At the rear of a tilting conveyor bed, the drive roller and a pair of pinch wheels squeeze the belt between them. You design the left-hand plate that carries both shafts and the cover above. One is needed.

Positions from the tilt axis, u forward and w up. The drive roller is 28 in diameter, with its axis at (-85, 1.5). The belt is 1.5 thick. The pinch wheels are 50 over their rubber rings, stand straight above the roller and should be squeezed by 0.4. Both shafts run in bushes 7.03 outside. The belt pulls the roller forward with up to 30 N on this side.

The plate lies on the bed's outer rail, with M3 screws at (-55, 5.8), (2.5, 23) and (-21, -5.5). The pivot's M3 screw passes at (0, 0), where 1.8 mm is free for the plate. The cover lies at w 62, from u -104 to -19; its brackets take M3 screws at (-51, 51) and (-31, 51).

The squeeze depends on one distance, so both bush seats belong in the same plate. Roller, belt and wheel add up to 14 + 1.5 + 25 = 40.5. Less 0.4 of squeeze, the seats are 40.1 apart, which puts the upper one at (-85, 41.6).

The plate is laser-cut 5052. The 1.8 mm at the pivot allows 1.52 mm sheet, and the 30 N pull acts in the plate's own plane, where it is stiff. The seats are drilled and reamed to 7 mm after cutting, for a press fit and a true spacing.

The outline is an L. The rear part is 82 high and reaches the cover at w 62. Ahead of u -20 the plate steps down to w 29, so the belt lies open from the cover's edge onward, and a low tongue runs on to u 10 to take in the pivot and the screw at (2.5, 23).

Six 3.2 mm holes clear the M3 screws.

The part in FreeCAD (millimetres):

```python
"""Side plate left."""

import FreeCAD as App
import Part
from FreeCAD import Vector

SHEET = 1.52
CLEAR = {2: 2.2, 3: 3.2}
BUSH_SEAT = 7
BELT_T = 1.5
BELT_TOP = 17
PAN_TOP = BELT_TOP - BELT_T
HEAD_D = 28
HEAD = (-85, PAN_TOP - HEAD_D / 2)
PINCH_D = 50
PINCH = (HEAD[0], BELT_TOP + PINCH_D / 2 - 0.4)
SIDE_REAR, SIDE_FRONT, SIDE_LOW, SIDE_STEP, COVER_W = -115, 10, -20, 29, 62
COVER_U = (-104, -19)
COVER_BOLTS_U = (-51, -31)
COVER_BOLT_W = 51
PAN_BOLTS, EAR_BOLT, PLATE_BOLT = [(-55, 5.8), (14, 4.8), (205, 5.8)], (2.5, 23), (-21, -5.5)


def outline(points, thickness, radius):
    """A polygon with rounded corners."""
    wire = Part.makePolygon([Vector(x, y, 0) for x, y in points + points[:1]])
    plate = Part.Face(wire).extrude(Vector(0, 0, thickness))
    corner_edges = [e for e in plate.Edges if e.BoundBox.ZLength > thickness / 2]
    return plate.makeFillet(radius, corner_edges)


def holes(part, d, points, reach=400):
    """Through holes in the part that is being built."""
    for x, y in points:
        part = part.cut(Part.makeCylinder(d / 2, reach, Vector(x, y, -reach / 2)))
    return part


def side_plate():
    corners = [(SIDE_REAR, SIDE_LOW), (SIDE_FRONT, SIDE_LOW), (SIDE_FRONT, SIDE_STEP), (COVER_U[1] - 1, SIDE_STEP), (COVER_U[1] - 1, COVER_W), (SIDE_REAR, COVER_W)]
    p = outline(corners, SHEET, 1)
    p = holes(p, CLEAR[3], [(0, 0), PAN_BOLTS[0], EAR_BOLT, PLATE_BOLT, *[(u, COVER_BOLT_W) for u in COVER_BOLTS_U]])
    return holes(p, BUSH_SEAT, [PINCH])


result = holes(side_plate(), BUSH_SEAT, [HEAD])
Part.show(result)
```
